A drone's outrunner motor draws cooling air in through the mouth of its spinning bell, and this still part keeps grass and stones out of that mouth. From the motor's foot face, the foot is 88 mm across up to a rim of 92 mm, which lies from 7 to 9 mm up; the bell's edge begins 16 mm up, 146 mm across inside, and turns at up to 2,750 rpm. Three 6 mm phase leads, 12 mm apart, pass through side by side at 62 mm from the axis, the part is fitted from the foot's side once the bell is on, and 800 are needed a year.

Thirty-five slots in a thin ring would be slow to machine 800 times a year, so the screen is moulded. Glass-filled PA6 keeps a 1.6 mm wall stiff beside a hot motor, so that it does not sag into the bell.

A collar slides up round the foot and stops under its rim, which sets the height before the glue hardens. The ring then spreads to 146 mm, with its top 14 mm up, 2 mm short of the turning edge. A lip 3 mm deep stiffens the outside.

The slots are 18 mm long and 3.5 mm wide: narrow enough to keep gravel out, and together about 21 cm² for air. They lie radially at 9 degree steps. Five steps are left out for a notch 36 mm wide, open to the rim, through which the leads pass with 3 mm to spare on each side. That opening also lets the screen go on after the leads are in place. Left open, though, the notch would let grass and stones in: the gaps between the leads are 6 mm wide, against 3.5 mm in the slots, and about 5 cm² stands open round them. So a plug of silicone sponge 8 mm thick closes it, cut to the notch and slit from the rim to three holes of 5 mm, which grip the leads. It is glued in after them, from the foot's side, with silicone adhesive.

The ring's 1.6 mm edge alone would give that glue only 1 cm². A wall round the notch's three closed sides, 8 mm deep from the ring's top, gives it 5 cm². The wall also sets the plug's height, since nobody can reach its top inside the bell: pressed in level with the wall's lower edge, the plug ends at the screen's 14 mm, 2 mm short of the turning edge.

The model, in CadQuery:

```python
"""Motor screen. Closes the bell's mouth: the cooling air comes in through its slots, the phase leads through its notch."""

import cadquery as cq

FOOT_D = 88
FOOT_T = 9
FOOT_RIM_D = 92
FOOT_RIM_T = 2
SCREEN_D, SCREEN_Z, SCREEN_T, SCREEN_SLOTS = 146, 14, 1.6, 40
NOTCH_W, NOTCH_WALL, PLUG_T = 36, 1.5, 8  # a sponge plug, glued in round the leads, closes the notch
DRAFT = 0.5

hub, rim, step = FOOT_D / 2 + 0.1, FOOT_RIM_D / 2 + 0.3, FOOT_T - FOOT_RIM_T
screen = (
    cq.Workplane("XZ")
    .polyline([(hub, 1), (hub + 1.8, 1), (hub + 1.9, step - 1.8), (rim + 1.7, step - 1.8), (rim + 1.8, SCREEN_Z - SCREEN_T), (SCREEN_D / 2 - 2, SCREEN_Z - SCREEN_T), (SCREEN_D / 2 - 1.9, SCREEN_Z - 3),
               (SCREEN_D / 2 - 0.1, SCREEN_Z - 3), (SCREEN_D / 2, SCREEN_Z), (rim + 0.1, SCREEN_Z), (rim, step), (hub + 0.1, step)])
    .close()
    .revolve(360, (0, 0), (0, 1))
)
slots = (
    cq.Workplane("XY")
    .polarArray((rim + SCREEN_D / 2) / 2, 90 + 3 * 360 / SCREEN_SLOTS, 360 / SCREEN_SLOTS, SCREEN_SLOTS - 5, fill=False)
    .slot2D(18, 3.5)
    .extrude(SCREEN_Z)
)
screen = screen.cut(slots)

# the plug's wall: its ends run into the lip, and its lower edge is level with the plug's underside
side, back, end = NOTCH_W / 2 + NOTCH_WALL, (SCREEN_D - NOTCH_W) / 2 - NOTCH_WALL, SCREEN_D / 2 - 3.5
wall = (
    cq.Workplane("XY", origin=(0, 0, SCREEN_Z - SCREEN_T / 2))
    .moveTo(-side, end)
    .lineTo(-side, back + 6.5)
    .tangentArcPoint((6.5, -6.5))
    .lineTo(side - 6.5, back)
    .tangentArcPoint((6.5, 6.5))
    .lineTo(side, end)
    .close()
    .extrude(-(PLUG_T - SCREEN_T / 2), taper=DRAFT)
)
notch = (
    cq.Workplane("XY", origin=(0, SCREEN_D / 2, 0))
    .placeSketch(cq.Sketch().rect(NOTCH_W, NOTCH_W).vertices().fillet(5))
    .extrude(SCREEN_Z, taper=DRAFT)
)

result = screen.union(wall).cut(notch)
```
